Please draw the part that holds a hand pump on its bottle. Zero is this part's open rim, up positive.

The bottle has a 38-400 neck, at most 37.49 mm over the thread and 35.1 mm under it. The standard asks for a closure thread with root 37.2 to 37.8 mm, crest 35.05 to 35.65 and pitch 4.23.

The pump's cylinder has a 35 mm flange whose top is at 12.2. Above the flange it has a 27.8 mm journal up to 13.5. This part must turn freely on the journal and press the flange, with the gasket under it, onto the neck. A fixed collar, 30.3 mm across, starts at 13.9 and keeps this part on the pump. The flange has to pass the thread during assembly.

It is tightened by hand and sees oil and cleaner. Volume: 500,000 a year.

At this volume a PP injection moulding is the plain choice, and the thread should strip off the core so that the mould needn't unscrew. That asks for a shallow, rounded ridge: it is 1 mm deep and runs for 1.25 turns, starting 2 mm above the rim.

Half way along, the root is 37.7 mm and the crest 35.65. Both follow the wall's 0.8° draft, so the crest is 35.72 mm at the lead-in, 0.07 over the standard. I accept that, because a deeper ridge is harder to strip. The crest still passes the 35 mm flange everywhere.

The top is 1.2 mm thick with its underside at 12.3, just above the flange. Its hole is 28.1 mm, 0.3 clear of the journal, and the collar covers the hole's edge by 1.1 mm all round. The outside is 41 mm across and 13.5 high, which leaves about 1.6 mm of wall behind the thread.

The model, in CadQuery:

```python
"""Screw cap."""

from math import radians, tan
import cadquery as cq

wall, blend = 1.2, 0.3
draft_angle = 0.8
draft = tan(radians(draft_angle))
play = 0.3
crest_w, flank = 0.7, tan(radians(35))  # of the moulded threads
cap_d, cap_h, cap_edge = 41, 13.5, 1.5
neck_root_d, neck_crest_d, neck_pitch = 37.7, 35.65, 4.23  # 38-400 closure thread, half way along it; the largest neck is 37.49 and 35.1
neck_thread_z, neck_turns = 2, 1.25
journal_d = 27.8


def turned(*points):
    """A body of revolution about z, from points (diameter, height) or (diameter, height, corner radius)."""
    outline = [(p[0] / 2, p[1]) for p in points]
    profile = cq.Sketch().polygon(outline + outline[:1])
    for d, z, radius in (p for p in points if len(p) == 3):
        profile = profile.reset().vertices(cq.selectors.NearestToPointSelector((d / 2, z, 0))).fillet(radius)
    return cq.Workplane("XZ").placeSketch(profile.reset()).revolve(360, (0, 0, 0), (0, 1, 0))


def coned(d, rise):
    """The diameter of a threaded wall, so much higher than where it is d."""
    return d - 2 * draft * rise


def ridge(root_d, crest_d, z, pitch, turns):
    """A right-hand thread with a round crest, rooted in the drafted wall that carries it; the diameters hold at its start."""
    foot_r = root_d / 2 + 0.3
    foot_w = crest_w + 2 * (foot_r - crest_d / 2) * flank
    helix = cq.Wire.makeHelix(pitch, pitch * turns, root_d / 2, center=cq.Vector(0, 0, z), angle=-draft_angle)
    section = (
        cq.Sketch()
        .polygon([
            (foot_r, z - foot_w / 2),
            (crest_d / 2, z - crest_w / 2),
            (crest_d / 2, z + crest_w / 2),
            (foot_r, z + foot_w / 2),
            (foot_r, z - foot_w / 2),
        ])
        .vertices("<X")
        .fillet(0.4)
        .reset()
    )
    return cq.Workplane("XZ").placeSketch(section).sweep(helix, isFrenet=True)


under, hole_d, half = cap_h - wall, journal_d + play, neck_pitch * neck_turns / 2
root_d = coned(neck_root_d, -half)
cap = turned(
    (neck_root_d + 1, 0), (cap_d, 0), (cap_d - 2 * draft * cap_h, cap_h, cap_edge), (hole_d, cap_h), (hole_d, under),
    (coned(root_d, under - neck_thread_z), under, 2 * blend), (coned(root_d, 0.6 - neck_thread_z), 0.6),
).union(ridge(root_d, coned(neck_crest_d, -half), neck_thread_z, neck_pitch, neck_turns))

result = cap
```
